Our robot's telescoping arm is a 50 mm square beam that runs out of a hood. We need the cover that keeps dust and fingers off it over the whole stroke, without touching it.

Measure backward from the end face of the wrist's collar (80 × 89, corner radius 22). The front end is held in a 2 mm gap between that face and a mount plate, 66 × 76 and 8 thick. Into the gap reach a turning drive, 54 across, four 6.4 mm bosses at ±24 across and ±31 up, and perhaps four M4 screw tips at ±29 and ±16. Behind the plate the beam's head is 66 wide for 38 mm.

The rear end sits in a groove in the hood, 88 × 98 with corner radius 25, 2 wide. It starts 346.5 back and moves 303 nearer and 53 further away. The hood's mouth is 81 × 91 and begins 13 in front of the groove. Resistance: 20 N at most. Two shifts a day, 100 a year.

The hard part is the ratio: the same sleeve has to fit into 41.5 mm (344.5 − 303) and reach 397.5 mm.

I mould it in one piece from soft silicone, 40 Shore A, with a wall of only 0.3. There are 38 round ribs, 1.5 deep. Folded flat they take 38 × 2 × 0.3 = 22.8 mm. Pulled out, the ribs go flat at about 369 mm and the silicone stretches the last 8 %, which I estimate at 9 N.

Folding is harder, and it sets the wall. At 41.5 mm each rib has 1.09 mm, so with a wall of 0.5 the two walls of a fold would stand 0.59 apart, middle to middle. With E = 1.5 MPa the bending stiffness of so wide a wall would be 1.5 × 0.5³ / (12 × 0.75) = 0.0208 N mm per mm of width. Bending it double would take about 2.87 × 0.0208 / 0.59² = 0.17 N per mm. Each rib has two such bends, at its crest and its groove, and they press side by side: 0.34 N per mm, or about 98 N on a girth of 286 mm. That would miss the limit of 20 N by far. A wall of 0.4 would still take about 37 N. So the wall is 0.3: that gives 2 × 2.87 × 0.0045 / 0.79² = 0.041 N per mm, or about 12 N folded. So thin a wall sags more toward the beam, which lies about 16 mm below the sleeve's top.

The outside is 76 × 86, so as moulded it passes the hood's mouth with 2.5 a side. The inside is 72.4 × 82.4 and clears the 66 mm head by 3.2 a side as moulded.

The front flange is 2.3 thick, so the gap squeezes it by 0.3. It has a 57 mm opening and clearance holes for the bosses and screw tips. The rear bead is 88 × 98 and 2 thick, to fill the groove.

Folded, the ribs are deeper: nearly 5 mm instead of 1.5. If they grow as much outward as inward, that is about 1.7 each way. An outside of 78 × 88 would leave only 1.5 a side in the hood's mouth, and the ribs would rub there. At 76 × 86 the folded ribs clear the mouth by about 0.8 a side and the head by about 1.5. Rubbing, sag, folding force and life must be tested.

The model is in FreeCAD.

```python
"""Arm bellows. One seamless sleeve, thin enough to fold with little force. Its front flange is squeezed between collar and mount."""

import math
import FreeCAD as App
import Part
from FreeCAD import Vector

J2_X = -91
J5_X = -721
MOUTH_X = -172
MOUTH_DEPTH = 13
CUFF = 2  # the gap that holds the front flange, and the rear bead's thickness
BELLOWS_W, BELLOWS_H, BELLOWS_R = 76, 86, 19  # the arm's sleeve, over its ribs; folded, they grow by about 1.7 a side and still clear the hood's mouth
RIBS, RIB_DEPTH, RIB_ROUND = 38, 1.5, 0.7  # the crest's share of a rib's pitch; the rest is the groove
SLEEVE_WALL = 0.3  # folds with about 12 N; 0.4 would take 37
CUFF_X = 124.5
BELLOWS_L = J2_X + MOUTH_X + MOUTH_DEPTH - J5_X - CUFF_X
RIB_PITCH = (BELLOWS_L - CUFF) / RIBS
HEAD_SCREWS, CUFF_SCREWS = ([(i * y, j * z) for i in (-1, 1) for j in (-1, 1)] for y, z in ((29, 16), (24, 31)))
X = Vector(1, 0, 0)


def polar(r, angle, centre=(0, 0)):
    return centre[0] + r * math.cos(math.radians(angle)), centre[1] + r * math.sin(math.radians(angle))


def closed(runs):
    """A wire from arcs (start, middle, end) and corners (point,), with straight lines between them."""
    edges = []
    for run, following in zip(runs, runs[1:] + runs[:1]):
        if len(run) == 3:
            edges.append(Part.Arc(*run).toShape())
        if (following[0] - run[-1]).Length > 1e-6:
            edges.append(Part.LineSegment(run[-1], following[0]).toShape())
    return Part.Wire(edges)


def oblong(w, h, r, x=0):
    """An end view (y, z) at x, with round corners."""
    runs = []
    for i, j, angle in ((1, -1, -90), (1, 1, 0), (-1, 1, 90), (-1, -1, 180)):
        centre = (i * (w / 2 - r), j * (h / 2 - r))
        runs.append(tuple(Vector(x, *polar(r, a, centre)) for a in (angle, angle + 45, angle + 90)))
    return closed(runs)


def lengthwise(wire, length):
    """An end view (y, z) drawn out along x."""
    return Part.Face(wire).extrude(X * length)


def rod(d, at, way, length):
    return Part.makeCylinder(d / 2, length, at, way)


CLEAR = {2: 2.4, 2.5: 2.9, 3: 3.4, 4: 4.5, 5: 5.5, 6: 6.6}


def bellows_rim(more, x=0):
    return oblong(BELLOWS_W + 2 * more, BELLOWS_H + 2 * more, BELLOWS_R + more, x)


def rib_line(less):
    """The sleeve's outside along x, or with less a line inside it, as (x, radius of its corners): round crests between narrow round grooves."""
    lean = 2 * math.degrees(math.atan(2 * RIB_DEPTH / RIB_PITCH))  # of a flank, where crest and groove meet
    both = RIB_PITCH / 2 / math.sin(math.radians(lean))
    crest, groove = RIB_ROUND * both, (1 - RIB_ROUND) * both
    arc = lambda r, centre, start, end: tuple(Vector(*polar(r, a, centre), 0) for a in (start, (start + end) / 2, end))
    arcs = []
    for k in range(RIBS + 1):
        x = CUFF + k * RIB_PITCH
        arcs.append(arc(groove + less, (x, BELLOWS_R - RIB_DEPTH + groove), -90 - lean * (k > 0), -90 + lean * (k < RIBS)))
        if k < RIBS:
            arcs.append(arc(crest - less, (x + RIB_PITCH / 2, BELLOWS_R - crest), 90 + lean, 90 - lean))
    return arcs


def round_the_arm(section):
    """A section (x, radius) led round the sleeve's rounded oblong: four sides and four corners."""
    corner = Vector(0, BELLOWS_W / 2 - BELLOWS_R, BELLOWS_R - BELLOWS_H / 2)
    return bellows_rim(0).makePipeShell([section.translated(corner)], True, True)


CUFF_BORE, BEAD, CUFF_SQUEEZE, CUFF_BOSS = 57, 6, 0.3, 6.4  # the sleeve's ends; the bead reaches the floor of the hood's groove


def sleeve_wall():
    """Section of the ribs, and of the bead that lies in the hood's groove."""
    outside, inside = rib_line(0), [arc[::-1] for arc in rib_line(SLEEVE_WALL)[::-1]]
    bead = [(BELLOWS_L, BELLOWS_R + BEAD), (BELLOWS_L + CUFF, BELLOWS_R + BEAD), (BELLOWS_L + CUFF, BELLOWS_R - RIB_DEPTH - SLEEVE_WALL)]
    return closed([*outside, *((Vector(*p, 0),) for p in bead), *inside])


def cuff_holes():
    """For the turning drive, the collar's bosses and the tips of the M4 screws."""
    spots = [(CUFF_BORE, (0, 0)), *((CUFF_BOSS + 0.2, p) for p in CUFF_SCREWS), *((CLEAR[4], p) for p in HEAD_SCREWS)]
    return [rod(d, Vector(-CUFF_SQUEEZE, *p), X, CUFF + CUFF_SQUEEZE) for d, p in spots]


sleeve = round_the_arm(sleeve_wall())
flange = lengthwise(bellows_rim(-1, -CUFF_SQUEEZE), CUFF + CUFF_SQUEEZE)
flange = flange.cut(cuff_holes())

result = sleeve.fuse(flange).removeSplitter()
Part.show(result)
```
